Cover for the terminal box on top of a machine-tool motor. Fitters open it at every change of machine, and coolant splashes on it.

- Box rim: 122 x 100 mm outside, corners R3, wall 4 mm. The rim's face is the datum.
- Four M4 threads in the rim's corners, at 109 x 87 mm centres, 11 mm deep. M4 x 16 pan-head screws, with heads 8 mm across and 3.1 mm high, carry 0.9 mm spring washers.
- Gasket: a silicone sponge frame, 2 mm thick, which lies between 1.5 and 4.7 mm in from the outer edge and widens round the screws. It seals when squeezed to 1.4 mm and must not be crushed further.
- The lid must be earthed through the box.
- Protection IP64; knocks from tools and handling.
- 5,000 a year.

Thin walls, a recess and four screw posts in one piece, 5,000 times a year, suit a pressure die casting in A380. It also gives a stiff metal lid that stands knocks. The sides lean by 0.5 mm over the height so that it leaves the die.

A lip 1.2 mm wide runs round the edge and closes on the rim, metal to metal. The gasket's recess behind it is 1.4 mm deep, so the squeeze is right however hard the screws are turned. The lip also shields the sponge from splash and carries the earth, so its face stays free of paint.

The lid is 10.5 mm high, with a top 2.5 mm thick. The screws sit 6.3 mm above the rim in counterbores. That leaves 8.8 mm of thread in the box, and head and washer, 4 mm together, stay below the top, where nothing can catch them. The holes and counterbores are cast in.

The model, in build123d:

```python
"""Box lid. Its lip closes on the box's rim and hides the gasket."""

from build123d import *

BOX_W = 122
BOX_D = 100
BOX_R = 3
BOX_WALL = 4
GASKET_GAP = 1.4  # height that the lip leaves for the squeezed gasket
LID_H = 10.5
LID_LIP = 1.2
LID_SCREWS = (109, 87)
LID_SCREW_SEAT = 6.3
CLEARANCE = {2.5: 2.9, 3: 3.2, 4: 4.5, 5: 5.5, 6: 6.6}
BASE = (Align.CENTER, Align.CENTER, Align.MIN)


def section(*points):
    """Half section through the axis, from (radius, z) or (radius, z, fillet)."""
    with BuildSketch() as half:
        Polygon(*[p[:2] for p in points], align=None)
        for radius, z, blend in (p for p in points if len(p) == 3):
            fillet(half.vertices().sort_by_distance((radius, z, 0))[0], blend)
    return Plane.XZ * half.sketch


def rounded(width, height, radius, z=0, centre=(0, 0)):
    with BuildSketch(Plane.XY.offset(z)) as outline:
        with Locations(centre):
            RectangleRounded(width, height, radius)
    return outline.sketch


def lid_outline(z, inset):
    return rounded(BOX_W - 2 * inset, BOX_D - 2 * inset, max(BOX_R - inset, 1.5), z)


ceiling = LID_H - 2.5
with BuildPart() as room:
    loft([lid_outline(GASKET_GAP, BOX_WALL + 0.4), lid_outline(ceiling, BOX_WALL + 0.9)])
    fillet(room.faces().sort_by(Axis.Z)[-1].edges(), 1)
    with GridLocations(*LID_SCREWS, 2, 2):
        Cone(5.8, 6.4, LID_H, align=BASE, mode=Mode.SUBTRACT)
    loft([lid_outline(0, LID_LIP), lid_outline(GASKET_GAP, LID_LIP + 0.1)])
with BuildPart() as counterbore:
    revolve(section((0, 0), (4.6, 0, 0.5), (4.8, LID_H - LID_SCREW_SEAT), (0, LID_H - LID_SCREW_SEAT)), Axis.Z)
with BuildPart() as lid:
    loft([lid_outline(0, 0), lid_outline(LID_H, 0.5)])
    fillet(lid.faces().sort_by(Axis.Z)[-1].edges(), 1)
    add(room.part, mode=Mode.SUBTRACT)
    with GridLocations(*LID_SCREWS, 2, 2):
        Cone(CLEARANCE[4] / 2 + 0.3, CLEARANCE[4] / 2, LID_SCREW_SEAT, align=BASE, mode=Mode.SUBTRACT)
        with Locations((0, 0, LID_SCREW_SEAT)):
            add(counterbore.part, mode=Mode.SUBTRACT)

result = lid.part
```
